- Closes the top of a pedestal column and carries the round plate that a robot arm stands on.
- Below: a square steel tube, 150 mm outside, 5 mm wall, 10 mm corner radius. Its axis is the datum.
- Above: a flat plate of 210 mm diameter, held by four M10 screws on a 100 mm circle, on the tube's diagonals. They come from above and reach 14 mm below the joint face.
- The tube is 854 mm long and stands on a plate with only a 40 mm hole, so no nut can be held from inside.
- Load: 460 N·m of tipping moment in any direction.
- Indoors; 1,000 needed a year.

No nut can be reached, so the head itself must hold the M10 threads. S235 plate takes threads and welds to the steel tube. Laser cutting gives outline and holes in one step, and tapping follows.

The outline repeats the tube's, 150 mm square with 10 mm corners, so nothing overhangs the column and the weld can run all round.

Thickness is set by bending. The screws stand 70.7 mm apart, so tipping toward one side pulls two of them with 460,000 / 70.7 / 2 = 3250 N each. They act 35 mm inside the tube's wall. On a section 140 × 12 mm that gives about 68 MPa, well under the steel's 235. The 12 mm also leaves 1.2 diameters of thread; the screw ends stand 2 mm out into the empty tube.

CAD program (build123d, mm):

```python
"""Column head."""

import math
from functools import cache
from build123d import *

COLUMN_W = 150
COLUMN_R = 10
PLATE_T = 12
HEAD_CIRCLE = 100
DOWN = (Align.CENTER, Align.CENTER, Align.MAX)


def polar(r, angle):
    return r * math.cos(math.radians(angle)), r * math.sin(math.radians(angle))


def circle_of(d, count, start=0):
    return [polar(d / 2, start + k * 360 / count) for k in range(count)]


def holes(places, d, depth):
    """Holes that go in at places which look out of the metal."""
    with Locations(*places):
        Cylinder(d / 2, depth, align=DOWN, mode=Mode.SUBTRACT)


def on_top(points, z):
    return [Pos(x, y, z) for x, y in points]


@cache
def make_column_head():
    with BuildPart() as head:
        with BuildSketch():
            RectangleRounded(COLUMN_W, COLUMN_W, COLUMN_R)
        extrude(amount=PLATE_T)
        holes(on_top(circle_of(HEAD_CIRCLE, 4, 45), PLATE_T), 10, PLATE_T)
    return head.part


result = make_column_head()
```
